Body of an RJ45 plug, one million a year. Lengths in mm run back from its front, heights from the cord's axis.

- Jack: body 11.68 × 6.60 for 12.3, top at +3.62; eight 0.56 slots at 1.02 pitch; latch 6.10 wide to shoulders at 5.89, 2.77 above the top, released at 1.47, then 3.25 wide; nose 2.34 ahead at most.
- Contacts: 0.35 thick, edges at −2.40, heads 0.35 high from 0.45 to 3.25, barbed shanks 1.3 long, centred alternately at 1.55 and 2.65.
- Wires: 0.6, alternately at +0.05 (pin 1) and +1.15.
- Inserts: 8.85 × 3.6, centred at +0.6, from 4.25 to 13.6.
- Boot: butts at 20.7; collar 5.9 × 4.8 from 13.75, split 3.8 wide above and below; arms to ±4.5, barbs to ±5.0, 3 high, ending at 15.15; roof foot 3.25 wide from 20.3.

Grip the 3.8 jacket, which starts at 10.5, against 50 N. Wires visible, V-0, 60 °C.

The latch, the cavity and the jacket's grip can all be one injection moulding in clear V-0 polycarbonate. The mould halves part sideways to free the latch; slides from the rear and from below form the rest.

The shoulders must drop 1.30 mm. An arm rooted at the front edge would be too short for that, so it rises from a lip 2.3 mm ahead, on a 1.15 mm post that bends with the 1.05 mm arm. A stiff tail, at least 1.3 mm thick up to its crest, passes the finger's travel on, and its tip dips into a notch in the roof.

Wires enter 0.7 mm channels through 1.15 mm funnels. Contact seats are 1.1 mm long, so each barb bites 0.1 mm.

For the jacket, a 3.5 mm wide bar is hinged in the floor and fits between the boot's cheeks. Swung up 45°, it pinches the jacket to 2.5 mm, and a pull tightens it. A lug staked under its heel holds it. Whether the latch carries 50 N depends on the jack keeping its shoulders down, so that needs a test.

The model, in FreeCAD:

```python
"""Housing. As moulded, the bar's back lies flush in the floor, and the sill before it is plain."""

import FreeCAD as App
import Part
from FreeCAD import Vector
from math import atan2, copysign, cos, degrees, radians, sin, tan

DRAFT = 0.5
PLAY, SIDE_PLAY = 0.15, 0.1  # round the pieces inside a plug
JACKET_END = 10.5
JACKET_SEAT = 4
PLUG_W, NOSE_H, REAR_H, NOSE_L = 11.68, 6.6, 7.92, 12.4
PINS, PITCH, SLOT_W, SLOT_L, CONTACT_H = 8, 1.02, 0.56, 3.3, 6.02
LATCH_W, TAIL_W, SHOULDER_Y, SHOULDER_H = 6.1, 3.25, 5.89, 2.77
PLUG_L, EDGE_R, NOTCH_Y, NOTCH_W = 20.7, 0.4, 17, 4
AXIS_Z, STEP_L, NOSE_R, CAVITY_W, CAVITY_R, WINDOW_H = 4.3, 0.5, 0.8, 9.2, 0.3, 3.3
FRONT_CAVITY_Y, FRONT_CAVITY_H, REAR_CAVITY_Y, REAR_CAVITY_H = 4.1, 3.9, 13.6, 5.1
CHANNEL_Y, CHANNEL_D, FUNNEL_D, FUNNEL_L, STAGGER = 0.6, 0.7, 1.15, 0.35, 0.55  # two rows of wire channels
WIRE_Z = 0.6  # the wires, and the cavity round them, lie so far above the cable's axis
MOUTH_H, MOUTH_L = 1.8, 0.5  # each slot opens so far up the front face, and gathers the jack's sloping spring
ROOF = REAR_H - AXIS_Z
PIN_X = [(pin - (PINS - 1) / 2) * PITCH for pin in range(PINS)]
PIN_Z = [-STAGGER, STAGGER] * (PINS // 2)
CREST_Y, TIP_Y = 13.7, 19.4
LIP_L, POST_T, LATCH_T = 2.3, 1.15, 1.05
LIP_DROP, LIP_R, ROOT_H, ROOT_R, SHOULDER_R = 2.8, 1.5, 1.35, 0.65, 0.3  # the root's radius is sunk into the lip
LIP_CHAMFER = 1.1  # at the lip's foot, so that the gate's vestige stays behind the lip's front
BEND_Y = 0.8
BEND_R = 8
RIB_Y, KNEE_Y, KNEE_H, CREST_H, TIP_H = 1.3, 8.3, 4, 7.9, 5.2  # corners of the tail's back, which stays low as far as the jack's face
TAIL_T, TIP_T, TAIL_R = 1.6, 1, 5  # the tail is stiff, so that a finger's travel reaches the shoulders
BAR_Y, BAR_L, BAR_W, BAR_R, BAR_SWING = 18.7, 3.8, 3.5, 0.15, 45
HINGE_T, HEEL_GAP, BAR_GAP = 0.5, 0.15, 1
LUG_L, LUG_H, LUG_LAND = 0.75, 1, 0.3
BLADE_T = 0.35
HEAD_H = 0.35
SHANK_Y = 2.1
SHANK_L = 1
SHANK_SHIFT = 0.55
BARB = 0.15
BITE = 0.1
LEAD_L, LEAD_ANGLE = 0.2, 25  # the funnel at a seat's mouth
EDGE_Z = ROOF - CONTACT_H
CATCH_L = 1.4


def across(y, z=0):
    """The plane square to the cable, with its origin at y and z; its normal points to the nose."""
    return App.Placement(Vector(0, y, z), App.Rotation(Vector(1, 0, 0), 90))


def lengthwise(y, z, x=0):
    """The plug's middle plane, or its parallel at x, with its origin at y and z."""
    return App.Placement(Vector(x, y, z), App.Rotation(Vector(1, 1, 1), 120))


def joined(stretches):
    """A closed wire; each stretch is a corner or three points of an arc, and straight lines join them."""
    edges = []
    for before, stretch in zip(stretches[-1:] + stretches[:-1], stretches):
        edges.append(Part.makeLine(before[-1], stretch[0]))
        if len(stretch) == 3:
            edges.append(Part.Arc(*stretch).toShape())
    return Part.Wire(edges)


def rounded(points, *corners):
    """A polygon's outline; each of the corners is a radius and the span of x in which it applies."""
    points = [Vector(*point) for point in points]
    stretches = []
    for before, point, after in zip(points[-1:] + points[:-1], points, points[1:] + points[:1]):
        stretch = [point]
        for radius, low, high in corners:
            if low < point.x < high:
                back, ahead = (before - point).normalize(), (after - point).normalize()
                half = back.getAngle(ahead) / 2
                inward = (back + ahead).normalize()
                stretch = [
                    point + back * (radius / tan(half)),
                    point + inward * (radius / sin(half) - radius),
                    point + ahead * (radius / tan(half)),
                ]
        stretches.append(stretch)
    return joined(stretches)


def both_sides(half, normal):
    """The half joined to its mirror image in the plane through the origin."""
    return half.fuse(half.mirror(Vector(0, 0, 0), normal))


def drafted(plane, outline, depth, draft=DRAFT, both=False):
    """The outline raised from the plane by depth, to one side or both, and narrowed by the draft."""
    top = outline.makeOffset2D(-depth * tan(radians(draft)), 2)
    top.translate(Vector(0, 0, depth))
    solid = Part.makeLoft([outline, top], True)
    if both:
        solid = both_sides(solid, Vector(0, 0, 1))
    solid.Placement = plane
    return solid


def slab(plane, outline, width):
    """The outline extruded by half the width to each side of the plane."""
    solid = Part.Face(outline).extrude(Vector(0, 0, width))
    solid.Placement = plane * App.Placement(Vector(0, 0, -width / 2), App.Rotation())
    return solid


def wire_holes(y, depth, z=0):
    """Eight staggered holes, each with a lead-in at y."""
    nose = Vector(0, -1, 0)
    holes = []
    for pin_x, pin_z in zip(PIN_X, PIN_Z):
        start = Vector(pin_x, y, z + pin_z)
        holes.append(Part.makeCylinder(CHANNEL_D / 2, depth, start, nose))
        holes.append(Part.makeCone(FUNNEL_D / 2, CHANNEL_D / 2, FUNNEL_L, start, nose))
    return holes[0].multiFuse(holes[1:])


def housing_cavity():
    """What opens to the rear: two steps, a trough for the jacket, the notch for the latch's tip, and the wire channels."""
    cavity = wire_holes(FRONT_CAVITY_Y, FRONT_CAVITY_Y - CHANNEL_Y, WIRE_Z)
    for end, height, z in ((FRONT_CAVITY_Y, FRONT_CAVITY_H, WIRE_Z), (REAR_CAVITY_Y, REAR_CAVITY_H, 0)):
        w, h = CAVITY_W / 2, height / 2
        step = rounded([(-w, -h), (w, -h), (w, h), (-w, h)], (CAVITY_R, -CAVITY_W, CAVITY_W))
        cavity = cavity.fuse(drafted(across(PLUG_L, z), step, PLUG_L - end))

    trough_l = REAR_CAVITY_Y - JACKET_END + PLAY
    trough = Part.makeCone(
        JACKET_SEAT / 2, JACKET_SEAT / 2 - trough_l * tan(radians(DRAFT)), trough_l,
        Vector(0, REAR_CAVITY_Y, 0), Vector(0, -1, 0),
    )
    cavity = cavity.fuse(trough)

    w, h = NOTCH_W / 2, ROOF + SIDE_PLAY
    notch = rounded([(-w, 0), (w, 0), (w, h), (-w, h)])
    return cavity.fuse(drafted(across(PLUG_L), notch, PLUG_L - NOTCH_Y))


def shank_y(row):
    return SHANK_Y + copysign(SHANK_SHIFT, row)


def blade_slots():
    """Eight slots for the jack's springs, each with a funnel and a tapered seat that leads on to its wire channel."""
    floor, under, seat_l, flare = EDGE_Z + HEAD_H, ROOF - NOSE_H, SHANK_L + 2 * (BARB - BITE), 2 * LEAD_L * tan(radians(LEAD_ANGLE))
    side = rounded([(0, -AXIS_Z), (SLOT_L, -AXIS_Z), (SLOT_L, floor), (MOUTH_L, floor), (0, under + MOUTH_H)])
    slots = []
    for x, z in zip(PIN_X, PIN_Z):
        slot = slab(lengthwise(0, 0, x), side, SLOT_W)
        seat = App.Placement(Vector(x, shank_y(z), floor), App.Rotation())
        for more, depth, taper in ((flare, LEAD_L, LEAD_ANGLE), (0, WIRE_Z + z - floor, DRAFT)):
            w, l = (BLADE_T + more) / 2, (seat_l + more) / 2
            slot = slot.fuse(drafted(seat, rounded([(-w, -l), (w, -l), (w, l), (-w, l)]), depth, taper))
        slots.append(slot)
    return Part.makeCompound(slots)


def latch():
    """A spring arm curves up from the lip to the shoulders; its stiff tail turns down, and dips into the notch when it is pressed."""
    slope = atan2(SHOULDER_H - ROOT_H, SHOULDER_Y - BEND_Y)
    neck_y = SHOULDER_Y + 2 * SHOULDER_R

    def on_slope(y, depth):
        """The point at y that lies so deep under the back of the arm's sloping stretch."""
        return (y, SHOULDER_H + (y - SHOULDER_Y) * tan(slope) - depth / cos(slope))

    def arm_side(x):
        """The arm's outline at x, drawn in by the draft."""
        inset = x * tan(radians(DRAFT))
        back, belly = inset, LATCH_T - inset
        root_y, root_z, root_r = POST_T + ROOT_R - LIP_L, ROOT_H - LATCH_T - ROOT_R, ROOT_R + inset
        bend_y, bend_z = BEND_Y - BEND_R * tan(slope / 2), ROOT_H + BEND_R
        bend_end = degrees(slope) - 90

        def corner(y, z):
            return [Vector(x, y, ROOF + z)]

        def arc(y, z, radius, start, end):
            """Three points of the arc round y and z, from one angle to the other."""
            angles = [radians(angle) for angle in (start, (start + end) / 2, end)]
            return [Vector(x, y + radius * cos(angle), ROOF + z + radius * sin(angle)) for angle in angles]

        # centres of the two small radii at the ends of the lip's chamfer
        setback = EDGE_R * tan(radians(45 / 2))
        front_y, front_z = EDGE_R - LIP_L, LIP_CHAMFER - LIP_DROP + setback
        foot_y, foot_z = LIP_CHAMFER - LIP_L + setback, EDGE_R - LIP_DROP
        return joined([
            arc(root_y, root_z, root_r, -30, -270),
            arc(bend_y, bend_z, BEND_R + belly, -90, bend_end),
            corner(*on_slope(neck_y - inset, belly)),
            corner(*on_slope(neck_y - inset, back)),
            arc(bend_y, bend_z, BEND_R + back, bend_end, -90),
            arc(LIP_R - LIP_L, ROOT_H - LIP_R, LIP_R - inset, 90, 180),
            arc(front_y, front_z, EDGE_R - inset, 180, 225),
            arc(foot_y, foot_z, EDGE_R - inset, 225, 270),
            corner(EDGE_R - inset, inset - LIP_DROP),
            corner(EDGE_R - inset, -NOSE_R),
        ])

    shoulder = Part.makeBox(LATCH_W, LATCH_W, ROOF + CREST_H, Vector(TAIL_W / 2, SHOULDER_Y, 0))
    shoulder = shoulder.makeFillet(SHOULDER_R, [edge for edge in shoulder.Edges if edge.BoundBox.ZLength > 1])
    arm = Part.makeLoft([arm_side(0), arm_side(LATCH_W / 2)], True).cut(shoulder)
    arm = both_sides(arm, Vector(1, 0, 0))

    tail = rounded(
        [on_slope(neck_y, LATCH_T), (KNEE_Y, KNEE_H - TAIL_T), (CREST_Y, CREST_H - TAIL_T), (TIP_Y - TIP_T / 2, TIP_H - TIP_T),
         (TIP_Y, TIP_H), (CREST_Y, CREST_H), (KNEE_Y, KNEE_H), (RIB_Y, ROOT_H)],
        (TAIL_R, KNEE_Y - PLAY, NOTCH_Y),
        (EDGE_R, NOTCH_Y, PLUG_L),
    )
    return arm.fuse(drafted(lengthwise(0, ROOF), tail, TAIL_W / 2, both=True))


crimped = True

hinge_z = -REAR_CAVITY_H / 2 + (PLUG_L - BAR_Y) * tan(radians(DRAFT)) - HINGE_T / 2
sill, bottom = -BAR_L - HEEL_GAP, -AXIS_Z - hinge_z

# Body
side = rounded(
    [(0, ROOF), (0, ROOF - NOSE_H), (NOSE_L, ROOF - NOSE_H), (NOSE_L + STEP_L, -AXIS_Z), (PLUG_L, -AXIS_Z), (PLUG_L, ROOF)],
    (NOSE_R, -NOSE_R, NOSE_R),
)
housing = drafted(lengthwise(0, 0), side, PLUG_W / 2, both=True)
flanks = [face for face in housing.Faces if abs(face.CenterOfMass.x) > PLUG_W / 2 - 0.01]
housing = housing.makeFillet(EDGE_R, [edge for face in flanks for edge in face.Edges])
housing = housing.fuse(latch()).cut(housing_cavity()).cut(blade_slots())

# Side windows for the boot's barbs
housing = housing.cut(
    Part.makeBox(PLUG_W, CATCH_L + 2 * PLAY, WINDOW_H, Vector(-PLUG_W / 2, REAR_CAVITY_Y, -WINDOW_H / 2))
)

# Crimp bar in its window; its heel swings clear of the sill
window = rounded([(sill, HINGE_T), (sill, bottom), (BAR_GAP, bottom), (HINGE_T, -HINGE_T / 2), (HINGE_T, HINGE_T)])
housing = housing.cut(slab(lengthwise(BAR_Y, hinge_z), window, BAR_W + 2 * BAR_GAP))
heel = (-BAR_L * cos(radians(BAR_SWING)), -BAR_L * sin(radians(BAR_SWING)))
bar = slab(
    lengthwise(BAR_Y, hinge_z),
    rounded(
        [(0, HINGE_T / 2), (-BAR_L, HINGE_T / 2), heel, (0, 0)],
        (BAR_R, -BAR_L - BAR_R, -BAR_L + BAR_R),
    ),
    BAR_W,
).rotated(Vector(0, BAR_Y, hinge_z), Vector(1, 0, 0), -BAR_SWING if crimped else -DRAFT)
hinge = slab(
    lengthwise(BAR_Y, hinge_z),
    joined([
        [Vector(BAR_GAP, -HINGE_T / 2, 0)],
        [Vector(BAR_GAP, HINGE_T / 2, 0)],
        [Vector(0, HINGE_T / 2, 0), Vector(-HINGE_T / 2, 0, 0), Vector(0, -HINGE_T / 2, 0)],
    ]),
    BAR_W,
)
housing = housing.fuse(bar.fuse(hinge))

# The end of the crimp stroke stakes the sill's lower edge up into a lug under the heel
if crimped:
    scoop = LUG_L * (LUG_H + LUG_LAND) / 2 / (-bottom - LUG_H)
    lug = rounded([(0, 0), (0, -LUG_H), (LUG_L, -LUG_LAND), (LUG_L, 0)])
    housing = housing.fuse(slab(lengthwise(BAR_Y + sill, hinge_z), lug, BAR_W + 2 * BAR_GAP))
    housing = housing.cut(
        Part.makeBox(
            BAR_W + 2 * BAR_GAP, scoop, LUG_H,
            Vector(-BAR_W / 2 - BAR_GAP, BAR_Y + sill - scoop, hinge_z - 2 * LUG_H),
        )
    )

result = housing.removeSplitter()
Part.show(result)
```
